We need a toothed sheet for the rotor of a hybrid stepper motor. There are four cores on the shaft, each 13 mm long, made of 25 of these sheets and a closing one. That is two million sheets a year.

The cores work in pairs with a ring magnet between them, 34 mm outside and 13.2 inside. Within a pair the teeth must stand half a tooth pitch apart, and I don't want a second kind of sheet for it.

The shaft's seat is 12.6 mm across and knurled, with one flat 5.44 mm from the axis along its whole length. The stator's bore is 37 mm, with teeth 2.5 degrees wide. The motor makes 200 steps a turn, four to a tooth pitch, and the air gap is 0.05 mm. All cores together pass 3 N m to the shaft, so a sheet passes about 0.03 N m. The rim is ground true on the shaft afterwards.

Two hundred steps at four to a pitch make 50 teeth, 7.2 degrees apart. I give them the stator's width, 2.5 degrees, and gaps 1 mm deep that taper to 0.6 mm at the floor, so each tooth is thickest at its root.

The half-tooth offset comes from the bore. It has a flat, and the nearest tooth gap is centred 1.8 degrees, a quarter pitch, off the line square to that flat. Turn a core over and the quarter pitch changes side, which moves the teeth by half a pitch. One die then serves all four cores.

The bore is 12.54 mm, 0.06 under the shaft's seat, so the knurl bites. Its flat lies at 5.40 mm, 0.04 tight on the shaft's, so a core can't stand turned. The sheet is 0.5 mm M400-50A from a progressive die. Four half-sheared pegs on a 12 mm radius lock it to the next. The finished rim is 36.9 mm across.

The part in CadQuery (millimetres):

```python
"""Rotor lamination."""

from math import cos, radians, sin, sqrt
import cadquery as cq

SHEET = 0.5
BORE = 37
TOOTH_DEPTH = 1
GAP_FLOOR = 0.6  # width of a tooth gap at its floor
PEG_D = 2  # half-sheared pegs lock each sheet into the next
PEG_H = 0.25
AIR_GAP = 0.05  # between the honed bore and the ground rotor
ROTOR_D = BORE - 2 * AIR_GAP
ROTOR_TEETH = 50
ROTOR_TOOTH = 2.5  # degrees
TOOTH_SET = 90 / ROTOR_TEETH  # a quarter pitch off the bore's flat: a core that is turned over stands half a tooth on
ROTOR_PEGS = 12  # radius
SEAT_D = 12.6  # knurled under the cores
SEAT_PRESS = 0.06
SEAT_FLAT = 5.4  # axis to the flat that clocks the cores, in their bore


def polar(radius, angle):
    return radius * cos(radians(angle)), radius * sin(radians(angle))


CORE_PEGS = [polar(ROTOR_PEGS, 90 * k) for k in range(4)]


def tooth_gap(radius, span, depth):
    """A gap between two teeth, on +X: straight at the tips, tapering to its floor. A negative depth points inward."""
    x, y = polar(radius, span / 2)
    side = [(x - depth / 2, y), (x + depth / 3, y), (radius + depth, GAP_FLOOR / 2)]
    corners = side + [(x, -y) for x, y in side[::-1]]
    return cq.Workplane("XY").polyline(corners).close().extrude(SHEET)


gap = tooth_gap(ROTOR_D / 2, 360 / ROTOR_TEETH - ROTOR_TOOTH, -TOOTH_DEPTH).val()
gaps = (
    cq.Workplane("XY")
    .polarArray(0, TOOTH_SET, 360, ROTOR_TEETH)
    .eachpoint(lambda loc: gap.moved(loc))
)

seat_r = (SEAT_D - SEAT_PRESS) / 2
flat_y = sqrt(seat_r**2 - SEAT_FLAT**2)
seat = (
    cq.Workplane("XY")
    .moveTo(SEAT_FLAT, flat_y)
    .threePointArc((-seat_r, 0), (SEAT_FLAT, -flat_y))
    .close()
    .extrude(SHEET)
)

sockets = cq.Workplane("XY").pushPoints(CORE_PEGS).circle(PEG_D / 2).extrude(PEG_H)
pegs = (
    cq.Workplane("XY", origin=(0, 0, PEG_H))
    .pushPoints(CORE_PEGS)
    .circle(PEG_D / 2 + 0.005)
    .extrude(SHEET)
)

result = (
    cq.Workplane("XY")
    .circle(ROTOR_D / 2)
    .extrude(SHEET)
    .cut(gaps)
    .cut(seat)
    .cut(sockets)
    .union(pegs)
)
```
